This is the outer ply of a padded right shoulder strap on a lifting-aid harness. Work on the flat pattern: x runs up the strap from its root point on the back panel, y toward the arm.

The strap is sewn into the back panel from x = -16. It bends over the shoulder and down the chest, then round the ribs to below the arm, at radii of 30 to 70 mm. A load strap with 180 N is stitched on around (60, 20). An underarm strap's lock is sewn on at (269, 163). A rail for the chest strap follows the neck-side edge from (160, 23) to (319, 199). Foam and a mesh lining of the same outline lie under it, and a tape 28 mm wide, folded round the edge, binds all three and reaches 7 mm over each face. Keep it under 80 mm wide between neck and arm. Rain, sweat, rubbing. 1,000 a year.

The ply takes stitches from three straps and all the outside wear, so it is 1 mm shell cloth. Each bend curves one way only, so a single flat piece can follow the shoulder without darts or seams, which would weaken it near the load strap. A laser cuts the curved outline without a die.

The root is 64 mm wide. From there the piece sweeps toward the arm, with its inner edge along the chest strap's rail. It stays about 60 to 73 mm wide over shoulder and chest, to spread the 180 N, and narrows to 44 mm at the tip under the arm.

Root corners have a 10 mm radius and tip corners 16 mm, so the binding can be fed round them in one run.

The part in build123d (millimetres):

```python
"""Right shoulder face, bent as it is worn: x to the wearer's left, y backward, z up, with the pattern's root point at (-70, 115.5, 735).
The flat pattern is shoulder_pattern(). It is drawn on the show face of the left strap, so the right ply is cut from it turned over."""

import math
from dataclasses import dataclass, replace
from functools import cache
from build123d import *

CLOTH = 1
TAPE = 0.5
EDGE_R = 10  # corners of bound panels
BACK_Y = 122  # show face of belt and back panel
STIFFENER = 2
STAY = (15, 170, 2)
PANEL = 2 * CLOTH + STIFFENER + STAY[2]
SHOULDER_ROOT = (70, BACK_Y - PANEL - TAPE, 735)
STERNUM_X, STERNUM_Y, STERNUM_Z, CHEST_SLOPE = 70, -57, 716, 28
SHOULDER_PLANES = [((100, 97, 774), 165, 50, 45), ((102, 15, 800), 90, 77, 60), ((STERNUM_X, STERNUM_Y, STERNUM_Z), 7, CHEST_SLOPE, 70),
                   ((142, -45, 620), 64, 0, 30), ((146, -16, 535), 84, -14, 60)]
SHOULDER_INNER = [(-16, -32), (70, -11), (168, 24), (238, 54), (266, 73), (287, 104), (301, 136), (311, 170), (322, 204), (338, 244)]
SHOULDER_OUTER = [(-16, 32), (60, 51), (134, 75), (184, 98), (213, 123), (233, 151), (249, 181), (264, 212), (284, 243), (300, 266)]
SHOULDER_TIP_R = 16


@dataclass
class Fold:
    """A rolled bend in flat goods. A positive angle turns away from the show face."""
    place: Location     # where the flat before it lies
    start: Vector       # a point of the line where it begins
    way: Vector         # square to that line
    angle: float
    radius: float

    @property
    def length(self):
        return math.radians(abs(self.angle)) * self.radius

    @property
    def axis(self):
        return Axis(self.start - Vector(0, 0, math.copysign(self.radius, self.angle)), Vector(0, 0, 1).cross(self.way))

    def after(self, run):
        """Where the flat lies that leaves the bend after this run."""
        turn = Location((0, 0, 0), self.axis.direction, self.angle * run / self.length)
        return self.place * Pos(self.axis.position) * turn * Pos(-self.axis.position - self.way * run)


class Drape:
    """The form that flat goods take when worn. The pattern's x and y lie in the plane, and z is the height over the show face.
    Steps lead ahead (+x) and behind: a straight run, a bend (angle, radius), or a bend onto a plane (plane, radius)."""

    def __init__(self, plane, ahead=(), behind=()):
        self.place, self.sides, self.ends = plane.location, [], []
        for sense, steps in ((1, ahead), (-1, behind)):
            place, x, folds = self.place, 0, []
            for step in steps:
                if not isinstance(step, tuple):
                    x += sense * step
                    continue
                (angle, radius), way, start = step, Vector(sense, 0), Vector(x, 0)
                if isinstance(angle, Plane):
                    goal = Plane(place.inverse() * angle.location)
                    sign, lean = math.copysign(1, -goal.origin.Z), Vector(goal.z_dir.X, goal.z_dir.Y)
                    angle, way = sign * goal.z_dir.get_angle(Vector(0, 0, 1)), lean.normalized() * sign
                    start = way * (goal.origin.dot(goal.z_dir) / lean.dot(way) - radius * math.tan(math.radians(abs(angle) / 2)))
                folds.append(fold := Fold(place, start, way, angle, radius))
                place, x = fold.after(fold.length), (start.dot(way) + fold.length) / way.X
            self.sides.append(folds)
            self.ends.append(x)

    def at(self, x, y, z=0):
        """The place of a point of the pattern."""
        place = self.place
        for folds in self.sides:
            for fold in folds:
                run = (Vector(x, y) - fold.start).dot(fold.way)
                if run <= 0:
                    break
                place = fold.after(min(run, fold.length))
        return place * Pos(x, y, z)

    def laid(self, pattern, low, high):
        """The pattern as a solid between two heights."""
        faces, middle = [], list(pattern.faces())
        for folds in self.sides:
            middle, rest = parted(middle, folds[0].start, folds[0].way) if folds else (middle, [])
            for fold, following in zip(folds, [*folds[1:], None]):
                count = math.ceil(abs(fold.angle) / 100)
                for k in range(count):
                    bent, rest = parted(rest, fold.start + fold.way * fold.length * (k + 1) / count, fold.way)
                    faces += [rolled(face, fold, fold.length * (k + 0.5) / count, low) for face in bent]
                flat, rest = parted(rest, following.start, following.way) if following else (rest, [])
                faces += [fold.after(fold.length) * Pos(0, 0, low) * face for face in flat]
        faces += [self.place * Pos(0, 0, low) * face for face in middle]
        return Solid.thicken(Shell(faces), high - low)


def parted(faces, start, way):
    """What lies before a line of the pattern, and what lies beyond it."""
    bits = [bit for face in faces for bit in face.split(Plane(start, z_dir=way), Keep.ALL)]
    return [[bit for bit in bits if ((bit.center() - start).dot(way) > 0) == beyond] for beyond in (False, True)]


def rolled(face, fold, run, height):
    """A part of the pattern that lies within a bend, about this run, on the bend's cylinder."""
    sign, across = math.copysign(1, fold.angle), fold.axis.direction
    radius, middle = fold.radius + sign * height, fold.start + fold.way * run

    def seen(p):
        return Vector(radius * math.sin((p - middle).dot(fold.way) / fold.radius), (p - middle).dot(across))

    def curve(edge):
        points = [seen(edge @ (k / 12)) for k in range(13)]
        straight = min(max(abs((p - points[0]).X) for p in points), max(abs((p - points[0]).Y) for p in points)) < 1e-6
        return Edge.make_line(points[0], points[-1]) if straight else Edge.make_spline(points, parameters=list(range(13)))

    outline = Face(Wire([curve(edge) for edge in face.edges()]))
    box = outline.bounding_box()
    centre, side = Vector(0, box.min.Y - 5, height - sign * radius), Vector(radius * math.sin(1), 0, sign * radius * math.cos(1))
    arc = Edge.make_three_point_arc(centre + Vector(-side.X, 0, side.Z), centre + Vector(0, 0, sign * radius), centre + side)
    prism = Solid.extrude(Pos(0, 0, height - radius - 1) * outline, (0, 0, 2 * radius + 2))
    patch = (Face.extrude(arc, (0, box.size.Y + 10, 0)) & prism).face()
    return fold.after(run) * Plane(middle, fold.way, (0, 0, 1)).location * (patch if patch.normal_at().Z > 0 else -patch)


def facing(point, azimuth, elevation=0):
    """The plane through a point that looks so far to the left of straight ahead, and so far up; its x is level."""
    a, e = math.radians(azimuth), math.radians(elevation)
    return Plane(point, (math.cos(a), math.sin(a), 0), (math.sin(a) * math.cos(e), -math.cos(a) * math.cos(e), math.sin(e)))


@dataclass
class Blank:
    """What the cutting room needs to know of a piece."""
    drape: Drape
    pattern: Sketch
    low: float
    high: float
    mirrored: bool = False


def between(first, second):
    """A pattern between two curved edges, cut straight at both ends."""
    with BuildSketch() as pattern:
        with BuildLine():
            Spline(*first)
            Spline(*second)
            for end in (0, -1):
                Line(first[end], second[end])
        make_face()
    return pattern.sketch


def cut_goods(drape, pattern, low, high):
    with BuildPart() as piece:
        add(drape.laid(pattern, low, high))
    piece.part.blank = Blank(drape, pattern, low, high)
    return piece.part


SHOULDER_STEPS = [(facing(point, azimuth, elevation), radius) for point, azimuth, elevation, radius in SHOULDER_PLANES]
SHOULDER = Drape(Plane(SHOULDER_ROOT, (0, 0, 1), (0, 1, 0)), SHOULDER_STEPS)


@cache
def shoulder_pattern():
    with BuildSketch() as pattern:
        add(between(SHOULDER_INNER, SHOULDER_OUTER))
        fillet(pattern.vertices().group_by(Axis.X)[0], EDGE_R)
        fillet(pattern.vertices().sort_by(Axis.Y)[-2:], SHOULDER_TIP_R)
    return pattern.sketch


@cache
def make_left_shoulder_face():
    return cut_goods(SHOULDER, shoulder_pattern(), -CLOTH, 0)


left = make_left_shoulder_face()

with BuildPart() as piece:
    add(mirror(left, Plane.YZ, mode=Mode.PRIVATE))
if hasattr(left, "blank"):
    piece.part.blank = replace(left.blank, mirrored=True)

result = piece.part
```
